- Purpose: a threaded port in an exhaust tube, where a mechanic unscrews a plug and screws in a gas probe.
- Datum: the point on the tube's outside where the port's axis, square to the tube, meets it. The tube is 57.15 mm outside and has an 11.5 mm hole here.
- Plug: M10 x 1, 8 mm long under a 14 mm collar. It seals on a copper washer, 14 mm across and 1 mm thick, at 15 N m. Its end must not stand in the gas.
- The boss is fixed for good and gas-tight at 0.5 bar, with gas at 850 °C.
- 6,000 a year.

Height comes from the plug. At 7 mm plus the 1 mm washer, its 8 mm length ends level with the tube's outer surface: all of its thread is used and nothing reaches the gas.

The top is 16 mm across, which leaves 1 mm round the washer. That would put a weld only 3 mm from a fine thread, so the foot spreads to 22 mm and the weld runs 6 mm away from it. The skirt tapers back to 16 mm by 3.5 mm up.

At an 11 mm radius the tube's surface has dropped 2.2 mm, so the blank reaches 2.5 mm below the datum and a milled saddle fits it to the tube. I turn it from 304 bar, which welds readily and stands the heat, and tap it after welding, through the wider hole in the tube.

CAD program (CadQuery, mm):

```python
"""Sampling boss."""

import cadquery as cq

TUBE_D = 57.15
TUBE_R = TUBE_D / 2
SAMPLE_BOSS_D, SAMPLE_BOSS_H = 16, 7  # takes the plug's whole thread
SKIRT_D, SKIRT_RIM, SKIRT_TOP = 22, 0.8, 3.5
PLUG_THREAD = 10
SAMPLE_BOSS_FOOT = 2.5

section = [
    (0, -SAMPLE_BOSS_FOOT),
    (SKIRT_D / 2, -SAMPLE_BOSS_FOOT),
    (SKIRT_D / 2, SKIRT_RIM),
    (SAMPLE_BOSS_D / 2, SKIRT_TOP),
    (SAMPLE_BOSS_D / 2, SAMPLE_BOSS_H),
    (0, SAMPLE_BOSS_H),
]

tube = (
    cq.Workplane("YZ", origin=(0, 0, -TUBE_R))
    .circle(TUBE_R)
    .extrude(TUBE_D / 2, both=True)
)

boss = (
    cq.Workplane("XZ")
    .polyline(section)
    .close()
    .revolve(360, (0, 0, 0), (0, 1, 0))
    .faces(">Z")
    .workplane(origin=(0, 0, SAMPLE_BOSS_H))
    .hole(PLUG_THREAD)
    .cut(tube)
)

result = boss
```
